The bracket holds a field robot's gearmotor, of about 7 kg, on a level plate. Take the motor's axis and the gearhead's mounting face as datum. The gearhead is 110 mm square, with four M8 threads on an 86 mm square; its 20 mm output shaft comes out through the mounting face, 20 mm above the axis, and carries a sprocket whose 45 mm hub begins 4.6 mm from that face.

The level plate's top is 81 mm below the axis. Its slots take M8 bolts 35 mm to either side of the axis, 24 and 62 mm behind the mounting face, on the motor's side. A chain guard stands 12.5 mm in front of the face, and the gearhead's screws, with heads 8 mm high, must fit in that gap too. At peak the chain pulls sideways with 1.24 kN at the sprocket's pitch radius of 37 mm: below the shaft when the robot drives forward, above it in reverse. Rain and mud; 20 a year.

The gap to the guard sets the sheet. With 8 mm screw heads in 12.5 mm, 4 mm of web leaves 0.5 mm; 5 mm would foul. So the bracket is 4 mm S235, laser-cut, folded and painted.

The shaft lies 101 mm above the plate, and in reverse the chain pulls 37 mm higher still: 1,240 × 138 = 171 N m. Over bolts 70 mm apart that is 2.4 kN, or 1.2 kN a bolt, which M8 holds easily. A bare angle would flex at its fold, so two cheeks are folded back beside the gearhead. They taper from 86 mm deep near the foot to 24 mm at the top, and stand on the plate. The width of 128 mm leaves 5 mm between each cheek and the gearhead.

A 62 × 100 mm window lets the shaft through, keeps the web away from the sprocket's hub and saves weight. A 42 mm square window lightens the foot between its bolts. Between foot and gearhead 22 mm remain for the bolt heads.

The model, in build123d:

```python
"""Motor bracket. The gearhead bears on z = BRACKET_T; the foot and two tapered cheeks are folded toward it."""

from build123d import *

SIDES = (-1, 1)
PLATE = 6
CLEAR = {3: 3.4, 4: 4.5, 5: 5.5, 6: 6.6, 8: 9, 10: 11}
RAIL_TOP = 296
MOTOR_Z = 383
CORNER = 43
BRACKET_T, BRACKET_W, BRACKET_UP, BRACKET_REACH = 4, 128, 60, 86
WEB_WINDOW, FOOT_WINDOW, FOOT_WINDOW_AT = (62, 100), (42, 42), 57  # in the bracket, between the gearhead's screws and between the foot's bolts
BRACKET_DOWN = MOTOR_Z - RAIL_TOP - PLATE
FOOT_BOLTS = [(y, z) for y in (-35, 35) for z in (24, 62)]  # across and along the motor
UP = (Align.CENTER, Align.CENTER, Align.MIN)
Y = Vector(0, 1, 0)
Z = Vector(0, 0, 1)


def facing(point, way):
    """A place whose z axis points that way."""
    return Plane(origin=point, z_dir=way).location


def grid(across, along):
    return [(i * across / 2, j * along / 2) for j in SIDES for i in SIDES]


def drill(points, way, d, depth):
    """Holes that start at the points and run that way."""
    with Locations(*[facing(p, way) for p in points]):
        Cylinder(d / 2, depth, align=UP, mode=Mode.SUBTRACT)


def at_z(points, z):
    return [(x, y, z) for x, y in points]


def folded_section(plane, width, height, t, one_leg=False):
    """A U of sheet, inside radius t, that stands on the plane's x axis; or only its half with the leg at -x."""
    with BuildSketch(plane, mode=Mode.PRIVATE) as section:
        with Locations((0, height + 2 * t)):
            RectangleRounded(width, 2 * height + 4 * t, 2 * t)
            RectangleRounded(width - 2 * t, 2 * height + 2 * t, t, mode=Mode.SUBTRACT)
        Rectangle(width, height, align=(Align.MAX if one_leg else Align.CENTER, Align.MIN), mode=Mode.INTERSECT)
    return section.sketch


CORNERS = grid(2 * CORNER, 2 * CORNER)

t, reach = BRACKET_T, BRACKET_REACH
low = 3 * t - BRACKET_DOWN
with BuildPart() as bracket:
    extrude(folded_section(Plane.XZ.offset(-low), BRACKET_W, reach, t), BRACKET_UP - low, dir=Y)
    with BuildSketch(Plane.YZ):
        Polygon((BRACKET_UP, 6 * t), (BRACKET_UP, reach), (low + 3 * t, reach), align=None)
    extrude(amount=BRACKET_W, both=True, mode=Mode.SUBTRACT)
    extrude(folded_section(Plane.YZ, 2 * BRACKET_DOWN, reach, t, one_leg=True), BRACKET_W / 2 - 3 * t, both=True)
    with Locations(*[(s * (BRACKET_W - t) / 2, low, 3 * t) for s in SIDES]):  # the cheeks stand on the motor plate
        Box(t, BRACKET_DOWN + low, reach - 3 * t, align=(Align.CENTER, Align.MAX, Align.MIN))
    with BuildSketch():
        RectangleRounded(*WEB_WINDOW, 10)
    extrude(amount=t, mode=Mode.SUBTRACT)
    with BuildSketch(Plane.XZ.offset(BRACKET_DOWN)):
        with Locations((0, FOOT_WINDOW_AT)):
            RectangleRounded(*FOOT_WINDOW, 10)
    extrude(amount=-t, mode=Mode.SUBTRACT)
    drill(at_z(CORNERS, 0), Z, CLEAR[8], t)
    drill([(across, -BRACKET_DOWN, along + t) for across, along in FOOT_BOLTS], Y, CLEAR[8], t)

result = bracket.part
```
